This is the right-hand longitudinal member of a spraying drone's frame, 3000 a year, and all positions run from its front end, where an M6 screw holds a nose stay 18 mm above mid-height. Cross members meet its inner side on M6 screws at 33, 361 and 536 mm and arm brackets its outer side at 33, 95, 474 and 536 mm, the brackets on 10 mm dowels, and arm clips take M4 screws at 163 and 406 mm, all in rows 18 mm above and below mid-height; M4 screws enter from below at 8, 58, 511 and 561 mm for the legs, 7 mm inboard of its middle, and from above at 178, 210, 230, 262 and 438 mm for load cells and a cover, 7 mm outboard. A rotor 477 mm beyond each end and 670 mm outboard lifts up to 490 N, outdoors among pesticides.

Lift at both ends bends the rail upward about the tank's load. At the load-cell threads, 210 mm from the front, the moment is at most 490 N × 687 mm = 337 N·m.

I use a sawn 6063-T6 extrusion, 25 × 60 mm and 569 mm long. Nearly half of its metal lies in 6 mm top and bottom chords, where it resists bending and also gives the M4 screws a thread. The side walls are 1.6 mm. With a thread hole taken out of the chord, the section modulus is about 9.6 cm³ and the stress 35 MPa. The closed section also resists the twist from the outboard rotors.

Two ports run the full length, 18 mm above and below the middle. The upper one is tapped at the front for the stay.  The M4 holes in the chords sit 7 mm off the middle, so they pass beside the ports. All holes are drilled in a jig, and the rail is anodised against the spray.

The model, in CadQuery:

```python
"""Right rail, drawn as the left one and then mirrored. Its front end lies at y = -323 and y runs aft; x = 0 and z = 0 are the middle of its section, and in the result +x points inboard."""

import cadquery as cq

FRONT_Y = -262
REAR_Y = 185
RAIL_W = 25
RAIL_H = 60
RAIL_WALL, RAIL_CHORD, PORT_Z, PORT_BOSS = 1.6, 6, 18, 9.5  # extruded section with two M6 screw ports
CHORD_OFF = 7  # screws in the chords pass beside the ports
BEAM_OFF, FOOT_BOLT_OFF, RAIL_END = 28, 34, 33  # cross member and the arm bracket's other screws from the arm's pivot, which lies at FRONT_Y or REAR_Y; rail past the cross member
BEAM_YS = (FRONT_Y - BEAM_OFF, 38, REAR_Y + BEAM_OFF)
DOWEL_D = 10
CLIP_YS = (-160, 83)
SEAT_YS = (-152, -54)
CELL_PITCH = 16
CELL_OFF = 26
CRADLE_Y = sum(SEAT_YS) / 2
CELL_YS = (CRADLE_Y - CELL_OFF, CRADLE_Y + CELL_OFF)
LEG_SCREWS = [(0, -25), (0, 25), (-25, -CHORD_OFF), (-25, CHORD_OFF)]
COVER_FOOT_Y = 115
PITCH = {3: 0.5, 4: 0.7, 5: 0.8, 6: 1, 8: 1.25, 10: 1, 24: 1.5}
CLEAR = {3: 3.4, 4: 4.5, 5: 5.5, 6: 6.6, 8: 8.4}

RAIL_L = BEAM_YS[2] - BEAM_YS[0] + 2 * RAIL_END
RAIL_FRONT = BEAM_YS[0] - RAIL_END
STAY_THREAD = 14


def bar(width, low, high, r, corners="|Y"):
    """A bar as long as the rail, from z = low to high, with the chosen long edges rounded."""
    return (
        cq.Workplane("XZ", origin=(0, RAIL_FRONT, (low + high) / 2))
        .rect(width, high - low)
        .extrude(-RAIL_L)
        .edges(corners)
        .fillet(r)
    )


def rail_profile():
    body = bar(RAIL_W, -RAIL_H / 2, RAIL_H / 2, 2)
    inner, web = RAIL_W / 2 - RAIL_WALL, RAIL_WALL / 2
    for low, high in ((-PORT_Z + web, PORT_Z - web), (PORT_Z + web, RAIL_H / 2 - RAIL_CHORD), (RAIL_CHORD - RAIL_H / 2, -PORT_Z - web)):
        body = body.cut(bar(2 * inner, low, high, 1))
    near, far = PORT_Z - PORT_BOSS / 2, (RAIL_H - RAIL_CHORD) / 2
    body = body.union(bar(PORT_BOSS, near, far, 4.5, "|Y and <Z"))
    body = body.union(bar(PORT_BOSS, -far, -near, 4.5, "|Y and >Z"))
    ports = (
        cq.Workplane("XZ", origin=(0, RAIL_FRONT, 0))
        .pushPoints([(0, PORT_Z), (0, -PORT_Z)])
        .circle((6 - PITCH[6]) / 2)
        .extrude(-RAIL_L)
    )
    return body.cut(ports)


def rail_holes():
    """Holes of the left rail: (y, z) across it for the dowels, the screws of the middle cross member (stub) and the clips' screws, and (x, y) of the threads in its lower and upper chords."""
    dowels, stub, clips = (
        [(y, z) for y in ys for z in (-PORT_Z, PORT_Z)]
        for ys in ((*BEAM_YS[::2], FRONT_Y + FOOT_BOLT_OFF, REAR_Y - FOOT_BOLT_OFF), BEAM_YS[1:2], CLIP_YS)
    )
    under = [(-CHORD_OFF, y + v) for y in BEAM_YS[::2] for u, v in LEG_SCREWS[:2]]
    above = [(CHORD_OFF, y) for y in (*(y + s * CELL_PITCH for y in CELL_YS for s in (-1, 1)), COVER_FOOT_Y)]
    return dowels, stub, clips, under, above


def make_left_rail():
    dowels, stub, clips, under, above = rail_holes()
    body = rail_profile()
    for points, d in ((dowels, DOWEL_D), (stub, CLEAR[6]), (clips, CLEAR[4])):
        body = body.cut(
            cq.Workplane("YZ", origin=(-RAIL_W / 2, 0, 0)).pushPoints(points).circle(d / 2).extrude(RAIL_W)
        )
    for points, z, depth in ((under, -RAIL_H / 2, RAIL_CHORD + 1), (above, RAIL_H / 2, -RAIL_CHORD - 1)):
        body = body.cut(
            cq.Workplane("XY", origin=(0, 0, z)).pushPoints(points).circle(4 / 2).extrude(depth)
        )
    stay = cq.Workplane("XZ", origin=(0, RAIL_FRONT, PORT_Z)).circle(6 / 2).extrude(-STAY_THREAD)
    return body.cut(stay)


result = make_left_rail().mirror("YZ")
```
